Two parallel rods of a hand controller are driven by one crank, and this block joins their ball studs to the crank's tip. Taking the line through both ball centres as datum, the balls lie 35 mm either side of the middle on M6 studs with 7.5 mm of thread and a seat 20 mm from the ball; the crank is 8 mm thick and 16 mm wide, ends 6 mm inside that line, and has two M3 threads, 8 mm deep and 10 mm apart across its width. Each ball can see about 300 N along its rod, and the workshop needs twelve blocks a year.

The studs' length fixes the block at 30 mm wide: 35 - 20 = 15 mm each side. Each side face is tapped M6, 8.5 mm deep, so the whole 7.5 mm of stud thread engages. The face also backs the stud's seat against a moment of up to 300 x 20 = 6 N m.

An 8.1 mm slot, 8 mm deep, straddles the crank. Its walls stop the block from turning, but leave it free to slide across the crank's width. There the two M3 screws hold it by friction, against up to 2 x 300 = 600 N from the rods. The console's stainless screws fall short of that: at 0.9 N m, about the most that class A2-70 bears, they press with about 1.5 kN each, which at a friction coefficient of 0.15 holds 2 x 1500 x 0.15 = 450 N. They must be changed for screws of class 12.9, which, tightened to 1.5 N m, press with about 2.5 kN each and hold 2 x 2500 x 0.15 = 750 N. They pass through the middle, with heads sunk 3.5 mm. The stud holes end 3.5 mm short of the centre, clear of the screws.

The block is 20 mm along the crank's width and 21 mm high. With threads on two sides and a slot below, it is milled from 6061-T6.

The part in FreeCAD (millimetres):

```python
"""Cross piece. Straddles the crank's tip and takes two ball studs; z runs out along the crank."""

import FreeCAD as App
import Part
from FreeCAD import Vector

PITCH = {2: 0.4, 2.5: 0.45, 3: 0.5, 4: 0.7, 5: 0.8, 6: 1, 8: 1.25}
CLEAR = {2: 2.4, 2.5: 2.9, 3: 3.4, 4: 4.5, 5: 5.5, 6: 6.6, 8: 9}
PLATE = 8
BLOCK_W, BLOCK_D, BLOCK_SEAT, BLOCK_SCREW = 30, 20, 6, 5
X = Vector(1, 0, 0)
Z = Vector(0, 0, 1)


def drill(shape, points, out, d, depth):
    """Holes that open toward out at the points."""
    for p in points:
        shape = shape.cut(Part.makeCylinder(d / 2, depth, p, out * -1))
    return shape


def tap(shape, points, out, m, depth):
    """Blind threads, drilled three pitches deeper."""
    shape = drill(shape, points, out, m, depth)
    return drill(shape, points, out, round(m - PITCH[m], 1), depth + 3 * PITCH[m])


top, w = 7, BLOCK_W / 2
bottom = -BLOCK_SEAT - 8
part = Part.makeBox(BLOCK_W, BLOCK_D, top - bottom, Vector(-w, -BLOCK_D / 2, bottom))
corners = [e for e in part.Edges if e.BoundBox.ZLength > (top - bottom) / 2]
part = part.makeChamfer(3, corners)

slot = PLATE + 0.1
part = part.cut(Part.makeBox(slot, BLOCK_D, 8, Vector(-slot / 2, -BLOCK_D / 2, bottom)))

screws = [Vector(0, -BLOCK_SCREW, top), Vector(0, BLOCK_SCREW, top)]
part = drill(part, screws, Z, CLEAR[3], top + BLOCK_SEAT)
part = drill(part, screws, Z, 6.5, 3.5)
for s in (-1, 1):
    part = tap(part, [Vector(s * w, 0, 0)], X * s, 6, 8.5)

result = part
Part.show(result)
```
